The base plate of a geared arm holds a train of gears in line while the arm swings 34° about its drive shaft; 500 a year are built. Measured from that shaft along the arm, a 4 mm gear axle stands at 19.6 mm, 6 mm studs at 38.5 and 55.3 mm, and a 10 mm elbow bush at 71.4 mm. A third 6 mm stud stands 20 mm from the shaft, at 137° to the arm. The plate turns on a bush with an 11 mm seat. Heights count from its inner face:
- a fixed toothed sector, 15.9 mm in radius, from 2.1 to 5.5 mm;
- a small pinion on the 4 mm axle, above 2.1 mm;
- 10 mm bearings round the two studs on the arm's line, above 4.75 mm;
- the other gears above 5.75 mm.

A fixed 4 mm pin comes through from the inner side, 11.5 mm from the shaft, to hold the sector. As the arm swings, this pin stands at 138° to 172° to the arm, on the third stud's side. A cover with a 1.2 mm wall fits round the plate's edge; outside, it is 32 mm wide at the head and tapers along the arm to a radius of 12.3 mm at the elbow. The finger load twists the arm with up to 4.7 N m. The plate's inner face is in view.

Five axes must keep their gear centres, so their seats are all bored in one set-up. I mill the plate from 6061 and plate it bright for the visible face, leaving the seats bare so that their fits hold.

It is 5.5 mm thick, which gives the studs on the arm's line 3.5 mm of seat and the third one 4.5 mm. At the head it is pocketed to a 2 mm floor. The pocket has a radius of 17 mm round the sector and 7 mm round the small pinion. A boss is left standing in it for the third stud.

The fixed pin needs a way through while the plate swings. An arc slot 4.4 mm wide covers the 34° and 3° more at each end, so the pin never becomes a stop.

Round the two studs the face is sunk by 1 mm, because their bearings reach below the gears. Two deeper pockets beside them take out weight. The seats for studs and axle are slightly under size for a press fit.

CAD program (FreeCAD, mm):

```python
"""Link core."""

import math
import FreeCAD as App
import Part
from FreeCAD import Vector

MODULE = 0.7
Z_DRIVE, Z_WHEEL, Z_WALKER, Z_SECTOR, Z_IDLER, Z_ELBOW = 26, 30, 12, 44, 24, 22
TIGHT = 0.03
LEAD_IN = 0.3
ANCHOR_R = 11.5
ANCHOR_ANGLE = 160
ANCHOR_D = 4
PIN_GRIP = 0.02  # the seats of the m6 pins are reamed so much under size
LINK_ANGLE = 43
DOUBLE_X = (Z_DRIVE + Z_WHEEL) * MODULE / 2
IDLER_X = [DOUBLE_X + (Z_WHEEL + Z_IDLER) * MODULE / 2 + k * Z_IDLER * MODULE for k in (0, 1)]
LINK_L = IDLER_X[1] + (Z_IDLER + Z_ELBOW) * MODULE / 2
HEAD_R, HEAD_TAIL, ARM_R, ELBOW_R, NECK_R = 16, 14, 13.4, 12.3, 25
COVER_WALL = 1.2
COVER_PLAY = 0.2
CORE_FLOOR = 2
CORE_T = 5.5
SECTOR_ROOM = 17
WALKER_ROOM = 7
SLEEVE_D = 11
AXLE_D = 4
STUD_D = 6
STUD_FOOT = 1
HEAD_STUD_R = 20
HEAD_STUD_BOSS = 5.2
CORE_POCKET_X, CORE_POCKET_SIZE, CORE_POCKET_PITCH, CUP_ROOM = 47, (34, 4.4), 14, 1
ELBOW_BUSH_D = 10
ELBOW_RANGE = (-96, 75)
SLOT_SPARE = 3  # degrees
LINK_PER_ELBOW = -(Z_WALKER / Z_SECTOR) * (Z_ELBOW / Z_WHEEL)
UP = Vector(0, 0, 1)
DOWN = Vector(0, 0, -1)


def polar(radius, angle):
    return Vector(radius * math.cos(math.radians(angle)), radius * math.sin(math.radians(angle)), 0)


def face(curves):
    return Part.Face(Part.Wire([curve.toShape() for curve in curves]))


def bore(mouth, diameter, depth, lead_in=0.0, direction=DOWN):
    """A flat-bottomed hole from its mouth along the direction."""
    hole = Part.makeCylinder(diameter / 2, depth - lead_in, mouth + direction * lead_in, direction)
    if lead_in:
        hole = hole.fuse(Part.makeCone(diameter / 2 + lead_in, diameter / 2, lead_in, mouth, direction))
    return hole


HEAD_HEADING = 180 - LINK_ANGLE  # the head points to the third stud
ANCHOR_HEADING = 360 - ANCHOR_ANGLE - LINK_ANGLE
STUDS = [*(Vector(x, 0, 0) for x in IDLER_X), polar(HEAD_STUD_R, HEAD_HEADING)]
STUD_MOUTHS = [CORE_T - CUP_ROOM, CORE_T - CUP_ROOM, CORE_T]
LINK_RANGE = sorted(angle * LINK_PER_ELBOW for angle in ELBOW_RANGE)


def link_outline(inset=0):
    """An oblong head round the shaft and the third stud, and an arm that tapers to the elbow."""
    tail, lean = polar(HEAD_TAIL, HEAD_HEADING), math.degrees(math.asin((ARM_R - ELBOW_R) / (LINK_L - DOUBLE_X)))
    head_r, elbow_r, neck_r = HEAD_R - inset, ELBOW_R - inset, NECK_R + inset
    elbow = Vector(LINK_L, 0, 0)
    side = polar(1, HEAD_HEADING - 90)
    upper, lower = polar(1, 90 - lean), polar(1, lean - 90)  # outward from the arm's flanks
    reach = ARM_R - inset + DOUBLE_X * math.sin(math.radians(lean)) + neck_r

    # upper neck, between the flanks of the head and the arm
    along = polar(1, -lean)
    upper_neck = upper * reach + along * ((head_r + neck_r - reach * upper.dot(side)) / along.dot(side))
    upper_arm, upper_head = upper_neck - upper * neck_r, upper_neck - side * neck_r
    upper_mid = upper_neck - (upper + side).normalize() * neck_r

    # lower neck, between the round of the head and the arm
    lower_neck = lower * reach + polar(math.sqrt((head_r + neck_r) ** 2 - reach ** 2), lean)
    outward = lower_neck * (1 / (head_r + neck_r))
    lower_arm, lower_head = lower_neck - lower * neck_r, outward * head_r
    lower_mid = lower_neck - (lower + outward).normalize() * neck_r

    nose_low, nose_high = elbow + lower * elbow_r, elbow + upper * elbow_r
    return face([
        Part.Arc(nose_low, elbow + Vector(elbow_r, 0, 0), nose_high),
        Part.LineSegment(nose_high, upper_arm),
        Part.Arc(upper_arm, upper_mid, upper_head),
        Part.LineSegment(upper_head, tail + side * head_r),
        Part.Arc(tail + side * head_r, tail + polar(head_r, HEAD_HEADING), tail - side * head_r),
        Part.LineSegment(tail - side * head_r, side * -head_r),
        Part.Arc(side * -head_r, Vector(0, -head_r, 0), lower_head),
        Part.Arc(lower_head, lower_mid, lower_arm),
        Part.LineSegment(lower_arm, nose_low),
    ])


def slot(centre, length, width):
    r, x = width / 2, (length - width) / 2
    a, b = centre + Vector(-x, -r, 0), centre + Vector(x, -r, 0)
    c, d = centre + Vector(x, r, 0), centre + Vector(-x, r, 0)
    return face([
        Part.LineSegment(a, b),
        Part.Arc(b, centre + Vector(length / 2, 0, 0), c),
        Part.LineSegment(c, d),
        Part.Arc(d, centre - Vector(length / 2, 0, 0), a),
    ])


def arc_slot(radius, start, end, width):
    r = width / 2
    a, b = polar(radius + r, start), polar(radius + r, end)
    c, d = polar(radius - r, end), polar(radius - r, start)
    return face([
        Part.Arc(a, polar(radius + r, (start + end) / 2), b),
        Part.Arc(b, polar(radius, end) + polar(r, end + 90), c),
        Part.Arc(c, polar(radius - r, (start + end) / 2), d),
        Part.Arc(d, polar(radius, start) + polar(r, start - 90), a),
    ])


core = link_outline(COVER_WALL + COVER_PLAY).extrude(UP * CORE_T)

# room for the sector and the small end of the double gear
room = Part.makeCylinder(SECTOR_ROOM, CORE_T, Vector(0, 0, CORE_FLOOR)).multiFuse([
    Part.makeCylinder(WALKER_ROOM, CORE_T, Vector(DOUBLE_X, 0, CORE_FLOOR)),
    Part.makeBox(LINK_L, LINK_L, CORE_T, Vector(DOUBLE_X / 2 - LINK_L, -LINK_L / 2, CORE_FLOOR)),
]).removeSplitter()
room = room.cut(Part.makeCylinder(HEAD_STUD_BOSS, CORE_T, STUDS[2] + UP * CORE_FLOOR))
core = core.cut(room)
for y in (-CORE_POCKET_PITCH / 2, CORE_POCKET_PITCH / 2):
    core = core.cut(slot(Vector(CORE_POCKET_X, y, CORE_FLOOR), *CORE_POCKET_SIZE).extrude(UP * CORE_T))

# the idlers' bearings reach into it
cup_width = CORE_POCKET_PITCH + CORE_POCKET_SIZE[1]
cup = Part.makeBox(CORE_POCKET_SIZE[0], cup_width, CUP_ROOM,
                   Vector(CORE_POCKET_X - CORE_POCKET_SIZE[0] / 2, -cup_width / 2, CORE_T - CUP_ROOM))
cup = cup.makeFillet(CORE_POCKET_SIZE[1] / 2, [e for e in cup.Edges if e.BoundBox.ZLength > CUP_ROOM / 2])
core = core.cut(cup)

# the sector's pin passes through this slot and never meets its ends
pin_slot = arc_slot(ANCHOR_R, ANCHOR_HEADING - LINK_RANGE[1] - SLOT_SPARE,
                    ANCHOR_HEADING - LINK_RANGE[0] + SLOT_SPARE, ANCHOR_D + 0.4)
core = core.cut(pin_slot.extrude(UP * CORE_FLOOR))

core = core.cut(bore(Vector(0, 0, 0), SLEEVE_D, CORE_FLOOR, LEAD_IN, UP))
core = core.cut(bore(Vector(LINK_L, 0, 0), ELBOW_BUSH_D, CORE_T, LEAD_IN, UP))
core = core.cut(bore(Vector(DOUBLE_X, 0, CORE_FLOOR), AXLE_D - PIN_GRIP, CORE_FLOOR))
for at, top in zip(STUDS, STUD_MOUTHS):
    core = core.cut(bore(at + UP * top, STUD_D - TIGHT, top - STUD_FOOT, LEAD_IN))

result = core.removeSplitter()
Part.show(result)
```
